Under the 3 mm perforated steel sheet of a welding table, a stiffener has to carry 600 N spread along its length, from one folded-down edge of the sheet to the other, and sag no more than 1 mm. Measured from the middle of its line of contact with the sheet's underside, the edges' inner faces stand at ±227 mm, reach 30 mm down and meet the sheet in a 3 mm inside radius; the nearest holes are centred 31.75 mm to either side, each needs 25 mm clear round its centre for a clamp's nut, and nothing may hang below the edges. Once the stiffener is in, the sheet passes through liquid baths that must drain from its corners, and 9,000 stiffeners are needed a year.

Depth is what stiffens, so I use all 30 mm of it and stand a flat strip on edge. At 3 mm thick it leaves 30.25 mm to the nearest hole centres. Taken alone, without the sheet's help, it has I = 3 x 30³ / 12 = 6,750 mm⁴. The bending moment is 600 x 454 / 8 = 34,000 N mm, which gives 76 MPa and a sag of about 0.5 mm. At half the depth the stress would be four times as high, above the 235 MPa at which S235 yields.

The strip is laser cut from S235 sheet, which welds readily to the steel above it, and is plated together with it. It is 453 mm long, so each end has 0.5 mm of gap to drop in and take a weld. The two upper corners are cut off at 6 mm. That clears the 3 mm fold radius and leaves an opening for the baths to drain.

The part in FreeCAD (millimetres):

```python
"""Rib. A flat strip, drawn lying down, its upper edge on the x axis. The snipes clear the top's folds and drain the plating bath."""

import FreeCAD as App
import Part
from FreeCAD import Vector

WIDTH = 460
TOP_T, TOP_FLANGE = 3, 33
RIB_T, RIB_SNIPE, RIB_GAP = 3, 6, 0.5
HEEL_Y = WIDTH / 2 - TOP_T
RIB_L, RIB_H = 2 * (HEEL_Y - RIB_GAP), TOP_FLANGE - TOP_T

x, z = RIB_L / 2, -RIB_T / 2
outline = Part.makePolygon([
    Vector(-x, -RIB_H, z),
    Vector(x, -RIB_H, z),
    Vector(x, -RIB_SNIPE, z),
    Vector(x - RIB_SNIPE, 0, z),
    Vector(-x + RIB_SNIPE, 0, z),
    Vector(-x, -RIB_SNIPE, z),
    Vector(-x, -RIB_H, z),
])
rib = Part.Face(outline).extrude(Vector(0, 0, RIB_T))

result = rib
Part.show(result)
```
